We need the rear end of a servo motor's housing, 30,000 a year, with a bearing on one side and an encoder on the other. Take the frame's rear face as zero, rearward positive. The frame is 79.6 mm square with a 74 mm bore, four M4 screws pass at (21, 36) and its quarter turns, and a 3 mm dowel sits at (−21, 36). A 15 x 35 x 11 bearing starts at −6 and must slide lengthwise without creeping round; a wave washer behind it needs 1.5 mm and pushes with 65 N. Resin outside 47 mm diameter ends at −4.9.

A 12 mm shaft neck passes through. The encoder's base, 43.8 mm across, stands at 9.5, with three M2 screws (90, 210, 330°) and two 2 mm dowels (150, 300°) on a 39 mm circle. A cap with a 48.3 mm bore seats at 12, with M3 screws at (−16.5, 25.8) and its quarter turns. The bearing carries 129 N at about 110 °C, and water must stay out.

Bearing, frame, encoder and cap all centre on this piece, so it is die-cast in A380 and then turned from both sides.

The bearing's seat is 35.01 mm, a sliding fit, and runs 12.5 mm deep to leave the washer its 1.5 mm. A groove of 37.5 mm in the seat takes a 1.5 mm O-ring. Squeezed by 0.25 mm, it centres the ring and resists creep while letting it slide. Behind the seat the bore narrows to 13 mm, so only 0.5 mm is open round the neck and little grease can reach the encoder.

A 4 mm spigot of 73.94 mm, with its own O-ring groove, enters the frame and ends 0.9 mm short of the resin. Pockets 4 mm deep lighten the plate. The M3 holes would break into them, so a rib 5 mm wide stands under each one and keeps it blind. On the encoder's side a rim of 48 mm outside and 44 mm inside pilots both cap and base.

The model, in CadQuery:

```python
"""Rear bracket."""

import math
import cadquery as cq

FLANGE = 80
FRONT_L = 18
FRAME_L = 69
PLATE_T = 7
PAD_H = 5
REAR_FLUTE_AT, REAR_FLUTE_R, FLUTE_EDGE_R = 26, 7, 2.5
CAST_DRAFT, CORE_DRAFT, CAST_STOCK = 0.8, 3, 0.5
CAST_EDGE_R, CAST_ROOT_R = 0.7, 1
REAR_Z = FRONT_L + FRAME_L
BODY_SCREW_AT = (21, 36)
BODY_HOLE_D = 4.5
DOWEL_AT = (-21, 36)
DOWEL_D = 3
DOWEL_DEPTH = 4
REAR_BORE_D = 74
SPIGOT_L, SPIGOT_WALL, SPIGOT_PLAY = 4, 2, 0.06
SEAL_GROOVE_W = 1.5
SEAL_GROOVE_DEPTH = 0.8
SEAL_GROOVE_AT = 1.1
LEAD_IN = 0.4
REAR_BEARING = (15, 35, 11, 21.4)
REAR_BEARING_Z = 81
REAR_SEAT_D = REAR_BEARING[1] + 0.01
WAVE_ROOM = 1.5
CREEP_RING_D, CREEP_CORD, CREEP_GROOVE_W, CREEP_GROOVE_AT = 34.5, 1.5, 2, 2.5
CREEP_GROOVE_D = CREEP_RING_D + 2 * CREEP_CORD
REAR_HUB_D, REAR_POCKET_DEPTH, RIB_T, RIB_H, NECK_GAP_D = 46, 4, 2.5, 3, 13
BOARD_T = 1.6
RECESS_D, RECESS_Z, CAP_PILOT_D, CAP_PILOT_H = 44, 96.5, 48, 2.5
BASE_H = 7
BOARD_PCD = 39
BOARD_TAP_L = 5.5
BOARD_DOWEL_D = 2
BOARD_DOWEL_L = 12
BOARD_DOWEL_ANGLES = (150, 300)
BOARD_DOWEL_DEPTH = BOARD_DOWEL_L - BASE_H - BOARD_T
PAD_CORNERS = [(13, 30, 2.5), (-20.5, 30, 4), (-20.5, 21.5, 2.5), (-24, 18.8, 3), (-24, 13, 2.5)]
CAP_SCREW_AT = (-16.5, 25.8)
CAP_TAP_L = 7


def polar(radius, angle):
    return radius * math.cos(math.radians(angle)), radius * math.sin(math.radians(angle))


def turned(point, angle):
    """A point (x, y, ...) turned about the axis."""
    (x, y, *rest), (c, s) = point, polar(1, angle)
    return (round(x * c - y * s, 6), round(x * s + y * c, 6), *rest)


def four(*points):
    return [turned(p, angle) for angle in (0, 90, 180, 270) for p in points]


def lean(height, angle):
    return height * math.tan(math.radians(angle))


def rounds(corners, grow=0):
    """The arc (centre, radius, start, middle, end) at each corner (x, y) or (x, y, radius).

    An anticlockwise outline with all its corners rounded can grow outwards.
    """
    arcs = []
    for i, (x, y, *radius) in enumerate(corners):
        corner = cq.Vector(x, y)
        if not radius:
            arcs.append((corner, 0, corner, corner, corner))
            continue
        back = (cq.Vector(*corners[i - 1][:2]) - corner).normalized()
        ahead = (cq.Vector(*corners[(i + 1) % len(corners)][:2]) - corner).normalized()
        inward, half = (back + ahead).normalized(), back.getAngle(ahead) / 2
        to_centre = inward * (1 / math.sin(half))
        centre = corner + to_centre * radius[0]
        r = radius[0] + math.copysign(grow, grow * ahead.cross(back).z)
        start = centre + (back * (1 / math.tan(half)) - to_centre) * r
        end = centre + (ahead * (1 / math.tan(half)) - to_centre) * r
        arcs.append((centre, r, start, centre - inward * r, end))
    return arcs


def outline(path, arcs):
    """Draws a closed outline through the arcs on a workplane."""
    for i, (_, radius, start, middle, end) in enumerate(arcs):
        path = path.lineTo(start.x, start.y) if i else path.moveTo(start.x, start.y)
        if radius:
            path = path.threePointArc(middle, end)
    return path.close()


def revolved(profile):
    """A solid of revolution about z through (radius, z) or (radius, z, corner radius)."""
    return outline(cq.Workplane("XZ"), rounds(profile)).revolve(360, (0, 0), (0, 1))


def drafted(corners, z, height, angle, grow=0):
    """A prism up from z on rounded corners, narrowing by the draft angle: flat sides, and a cone at each corner."""
    low, high = rounds(corners, grow), rounds(corners, grow - lean(height, angle))
    foot, head = cq.Vector(0, 0, z), cq.Vector(0, 0, z + height)
    faces = [
        cq.Face.makeFromWires(outline(cq.Workplane("XY", origin=level.toTuple()), arcs).val())
        for level, arcs in ((foot, low), (head, high))
    ]
    for i, (centre, radius, start, middle, end) in enumerate(low):
        side = [low[i - 1][4] + foot, start + foot, high[i][2] + head, high[i - 1][4] + head]
        faces.append(cq.Face.makeFromWires(cq.Wire.makePolygon(side, close=True)))
        sweep = math.degrees((start - centre).getAngle(end - centre))
        way = middle - centre
        first = math.degrees(math.atan2(way.y, way.x)) - sweep / 2
        cone = cq.Solid.makeCone(radius, high[i][1], height, angleDegrees=sweep)
        cone = cone.moved(cq.Location(centre + foot, cq.Vector(0, 0, 1), first))
        faces += [f for f in cone.Faces() if f.geomType() == "CONE"]
    return cq.Workplane(obj=cq.Solid.makeSolid(cq.Shell.makeShell(faces)))


def tapped_hole(d, pitch, depth):
    """A blind tapped hole going down from z = 0: the thread, then the tap drill and its point."""
    core, end = (d - pitch) / 2, depth + 2 * pitch
    return revolved([(0, 0), (d / 2, 0), (d / 2, -depth), (core, -depth), (core, -end), (0, -end - lean(core, 20))])


def dowel_hole(d, depth):
    radius, end = d / 2, depth + 0.6
    return revolved([(0, 0), (radius, 0), (radius, -end), (0, -end - lean(radius, 20))])


def fluted(across, at, radius):
    """Corners of a square with its four corner flutes."""
    half = across / 2
    return four((half, at, FLUTE_EDGE_R), (at, at, radius), (at, half, FLUTE_EDGE_R))


def spigot_profile(bore_d, way):
    """A bracket's spigot with its O-ring groove, from the joint face at z = 0 to the tip."""
    r, root = (bore_d - SPIGOT_PLAY) / 2, bore_d / 2 - SEAL_GROOVE_DEPTH
    near, far = SEAL_GROOVE_AT, SEAL_GROOVE_AT + SEAL_GROOVE_W
    return [(x, way * z) for x, z in [(r, 0), (r, near), (root, near), (root, far), (r, far), (r, SPIGOT_L - LEAD_IN), (r - LEAD_IN, SPIGOT_L)]]


BODY_SCREWS, CAP_SCREWS = four(BODY_SCREW_AT), four(CAP_SCREW_AT)
BOARD_SCREWS = [polar(BOARD_PCD / 2, angle) for angle in (90, 210, 330)]
BOARD_DOWELS = [polar(BOARD_PCD / 2, angle) for angle in BOARD_DOWEL_ANGLES]


def rear_casting():
    """The rear bracket as it leaves the die; z = 0 is its joint face."""
    stock, pad = CAST_STOCK, PLATE_T + PAD_H + CAST_STOCK
    spigot, well, tip = REAR_BORE_D / 2 + stock, REAR_BORE_D / 2 - SPIGOT_WALL - 0.2, -SPIGOT_L - stock
    hub, seat, mouth = REAR_HUB_D / 2, REAR_BEARING[1] / 2 - stock, REAR_BEARING_Z - REAR_Z - stock
    floor = REAR_BEARING_Z + REAR_BEARING[2] + WAVE_ROOM - REAR_Z - stock
    pilot, top, recess, gap = CAP_PILOT_D / 2 + stock, pad + CAP_PILOT_H, RECESS_D / 2 - stock, NECK_GAP_D / 2 - stock

    casting = drafted(fluted(FLANGE, REAR_FLUTE_AT, REAR_FLUTE_R), -stock, PLATE_T + stock, 2 * CAST_DRAFT)
    casting = casting.faces(">Z").edges().fillet(CAST_EDGE_R)
    casting = casting.union(drafted(four(*PAD_CORNERS), PLATE_T, pad - PLATE_T, CORE_DRAFT, grow=lean(PAD_H, CORE_DRAFT) + 0.1))
    plate_top = casting.faces(
        cq.selectors.BoxSelector((-FLANGE, -FLANGE, PLATE_T - 0.1), (FLANGE, FLANGE, PLATE_T + 0.1), boundingbox=True)
    ).val()
    casting = casting.newObject(plate_top.innerWires()[0].Edges()).fillet(CAST_EDGE_R)
    casting = casting.union(revolved([(0, pad), (pilot + 0.1, pad), (pilot - 0.1, top), (0, top)]))
    casting = casting.union(revolved([(well, -stock), (spigot + 0.1, -stock), (spigot - 0.1, tip), (well + 0.2, tip)]))

    # pockets
    pockets = revolved([(hub, -stock), (well, -stock), (well - 0.25, REAR_POCKET_DEPTH, CAST_ROOT_R), (hub + 0.25, REAR_POCKET_DEPTH, CAST_ROOT_R)])
    for x, y in CAP_SCREWS:  # a broad rib takes each cap screw's blind hole, and a narrow one lies between
        for width, turn in ((2 * RIB_T, 0), (RIB_T, 45)):
            root, crest = width / 2 + lean(1, CORE_DRAFT), width / 2 - lean(RIB_H, CORE_DRAFT)
            high, low = REAR_POCKET_DEPTH + 1, REAR_POCKET_DEPTH - RIB_H
            rib = (
                cq.Workplane("YZ", origin=(hub - 2, 0, 0))
                .polyline([(-crest, low), (crest, low), (root, high), (-root, high)])
                .close()
                .extrude(well - hub + 4)
            )
            pockets = pockets.cut(rib.rotate((0, 0, 0), (0, 0, 1), math.degrees(math.atan2(y, x)) + turn))
    casting = casting.cut(pockets)

    casting = casting.union(revolved([(0, -stock), (hub, -stock), (hub - 0.3, mouth), (0, mouth)]))
    return casting.cut(revolved([(0, mouth), (seat + 0.25, mouth), (seat - 0.3, floor, stock), (gap - 0.2, floor), (gap, RECESS_Z - REAR_Z + stock),
                                 (recess - 0.15, RECESS_Z - REAR_Z + stock, stock), (recess + 0.15, top), (0, top)]))


def rear_bore_profile():
    """Turned from the front: the floating bearing's seat, and the gap round the shaft's neck."""
    seat, mouth = REAR_SEAT_D / 2, REAR_BEARING_Z - REAR_Z
    floor = mouth + REAR_BEARING[2] + WAVE_ROOM
    return [(seat + LEAD_IN, mouth), (seat, mouth + LEAD_IN), (seat, floor), (NECK_GAP_D / 2, floor), (NECK_GAP_D / 2, RECESS_Z - REAR_Z)]


def rear_pad_profile():
    """Turned from the rear: the cap's seat and pilot, then the encoder's recess."""
    pad, pilot, recess = PLATE_T + PAD_H, CAP_PILOT_D / 2, RECESS_D / 2
    top, floor = pad + CAP_PILOT_H, RECESS_Z - REAR_Z
    return [(FLANGE / 2, pad), (pilot, pad), (pilot, top - LEAD_IN), (pilot - LEAD_IN, top), (recess + LEAD_IN, top), (recess, top - LEAD_IN), (recess, floor), (0, floor)]


far, mouth = FLANGE * 0.7, REAR_BEARING_Z - REAR_Z
clear = REAR_HUB_D / 2 + 2
part = rear_casting()
part = part.cut(revolved([(far, 0), *spigot_profile(REAR_BORE_D, -1), (clear, -SPIGOT_L), (clear, mouth), *rear_bore_profile(),
                          (0, RECESS_Z - REAR_Z), (0, -FRONT_L), (far, -FRONT_L)]))
part = part.cut(cq.Workplane("XY", origin=(0, 0, mouth + CREEP_GROOVE_AT)).circle(CREEP_GROOVE_D / 2).extrude(CREEP_GROOVE_W))
part = part.cut(revolved([*rear_pad_profile(), (0, FRONT_L), (FLANGE / 2, FRONT_L)]))
part = part.cut(cq.Workplane("XY").pushPoints(BODY_SCREWS).circle(BODY_HOLE_D / 2).extrude(PLATE_T + 1))
for hole, points, z in (
    (tapped_hole(3, 0.5, CAP_TAP_L), CAP_SCREWS, PLATE_T + PAD_H),
    (tapped_hole(2, 0.4, BOARD_TAP_L), BOARD_SCREWS, RECESS_Z - REAR_Z),
    (dowel_hole(BOARD_DOWEL_D, BOARD_DOWEL_DEPTH), BOARD_DOWELS, RECESS_Z - REAR_Z),
    (dowel_hole(DOWEL_D, DOWEL_DEPTH).rotate((0, 0, 0), (1, 0, 0), 180), [DOWEL_AT], 0),
):
    for x, y in points:
        part = part.cut(hole.translate((x, y, z)))

result = part
```
